Four sloping steel struts carry a patrol robot's upper body, and each needs a coloured outdoor cover over its outer face and edges: 400 a year. The strut is 48 mm wide and 10 mm thick. Measured up its outer face from the knee, where it bends to the vertical, it has 3.4 mm holes at 48 mm (18 mm to one side) and 128 mm (18 mm to the other), reached from behind, and it meets a horizontal housing 181 mm up, leaning 33° from plumb. The cover also holds a flat decorative strip, 166 × 26 × 3 mm with round ends, starting 8 mm above the knee, and sees only sun, rain and passing hands.

Four hundred small, identical covers a year repay a simple mould, and ASA keeps its colour in the sun without paint.

The cover is a shallow trough, 60 mm wide with a 2.5 mm wall. It stands 9 mm off the strut's face and wraps its full 10 mm edge, so the sloping steel does not show from outside. Its upper end is cut level, 1 mm under the housing; the lower end is open behind for the knee. The outer walls draw one way with 1.5° of draft.

The strip lies in a 4 mm recess with 0.4 mm of play at its sides and lower end, so it sits 1 mm below the surface, out of the way of scuffs. The recess runs out through the level upper end. Closed round the strip, it would end 174.4 mm up from the knee, just where the level cut meets the surface, and its upper rim would have no width there: a knife edge that will not mould cleanly. The open end keeps the strip at the brief's 8 mm. The strip's tip stops 1 mm short of the cut, and beside its round end two small corners of the recess's floor show, close under the housing.

Two bosses with 2.3 mm holes meet the strut's holes. A 2.9 × 16 tapping screw from behind reaches 6 mm into each, and no head shows. Three 1.5 mm ribs brace the face.

The model, in FreeCAD:

```python
"""Strut cover."""

import math

import FreeCAD as App
import Part
from FreeCAD import Vector

TRAY_Z = 571
KNEE_R = 385
SHOULDER_R = 286
KNEE_Z, TRAY_PLATE_Z = 416, 574
STRUT_W = 48
STRUT_T = 10
COVER_W, COVER_T, COVER_TIP, COVER_WALL = 60, 9, 10, 2.5
COVER_SCREWS, COVER_RIBS, MOULD_DRAFT = ((48, 18), (128, -18)), (38, 88, 138), 1.5
INLAY, INLAY_FROM = (166, 26, 3), 8


def outline(centres, radius, start):
    """A closed outline of equal arcs about the centres, joined by straight lines."""
    turn = 2 * math.pi / len(centres)
    arcs = [Part.Arc(Part.Circle(c, Vector(0, 0, 1), radius), start + i * turn, start + (i + 1) * turn)
            for i, c in enumerate(centres)]
    edges = []
    for arc, following in zip(arcs, arcs[1:] + arcs[:1]):
        edges.append(arc.toShape())
        edges.append(Part.LineSegment(arc.EndPoint, following.StartPoint).toShape())
    return Part.Wire(edges)


def tapered(centres, radius, start, height, taper):
    """A solid that narrows from the outline over the height, up or down."""
    end_radius = radius - abs(height) * math.tan(math.radians(taper))
    end_centres = [c + Vector(0, 0, height) for c in centres]
    return Part.makeLoft([outline(centres, radius, start), outline(end_centres, end_radius, start)], True, True)


def slot(x_from, x_to, width, z, height):
    """A drafted slot between two end centres."""
    return tapered([Vector(x_to, 0, z), Vector(x_from, 0, z)], width / 2, -math.pi / 2, height, MOULD_DRAFT)


def pad(x, width, length, radius, z, height, taper=MOULD_DRAFT):
    """A drafted rounded rectangle."""
    dx, dy = width / 2 - radius, length / 2 - radius
    centres = [Vector(x + dx, dy, z), Vector(x - dx, dy, z), Vector(x - dx, -dy, z), Vector(x + dx, -dy, z)]
    return tapered(centres, radius, 0, height, taper)


def strut_face():
    """The outer face of a strut's leaning leg; x runs up it from the knee."""
    way = Vector(SHOULDER_R - KNEE_R, 0, TRAY_PLATE_Z - STRUT_T / 2 - KNEE_Z).normalize()
    normal = Vector(way.z, 0, -way.x)
    return App.Placement(Vector(KNEE_R, 0, KNEE_Z) + normal * (STRUT_T / 2),
                         App.Rotation(way, Vector(0, -1, 0), normal, "ZXY"))


def strut_cover_body(inset=0):
    """The cover's outside, or with an inset its hollow. The strut's face is z = 0, and x runs up the leg."""
    length, runout = 260, 40  # the strip's recess runs out through the level upper end: a rim there would be a knife edge
    top = COVER_T - inset
    body = slot(COVER_W / 2 - COVER_TIP, length - COVER_TIP - COVER_W / 2, COVER_W - 2 * inset,
                -STRUT_T, STRUT_T + top)
    body = body.makeFillet(5 - inset, [e for e in body.Edges if e.CenterOfMass.z > top - 0.1])
    recess = slot(INLAY_FROM + INLAY[1] / 2, INLAY_FROM + INLAY[0] + runout - INLAY[1] / 2,
                  INLAY[1] + 0.8 + 2 * inset, COVER_T, -INLAY[2] - 1 - inset)
    return body.cut(recess)


ribs = [pad(x, 1.5, COVER_W - 4, 0.5, COVER_T - 2, 2 - COVER_T, taper=1) for x in COVER_RIBS]
boss_h = COVER_T - 2
boss_r = 7.4 / 2 - boss_h * math.tan(math.radians(MOULD_DRAFT))
bosses = [Part.makeCone(boss_r, 7.4 / 2, boss_h, Vector(x, y, 0)) for x, y in COVER_SCREWS]
screws = [Part.makeCylinder(2.3 / 2, boss_h, Vector(x, y, 0)) for x, y in COVER_SCREWS]

hollow = strut_cover_body(COVER_WALL).cut(ribs + bosses)
cover = strut_cover_body().cut(hollow)
cover = cover.cut(pad(0, 80, STRUT_W + 1.5, 1, -STRUT_T, STRUT_T))  # the strut's knee comes out here
cover = cover.cut(screws)

# the upper end is level, just under the tray
above = Part.makeBox(200, 200, 200, Vector(200, -100, TRAY_Z - 1))
cover = cover.cut(above.transformed(strut_face().inverse().toMatrix()))

result = cover
Part.show(result)
```
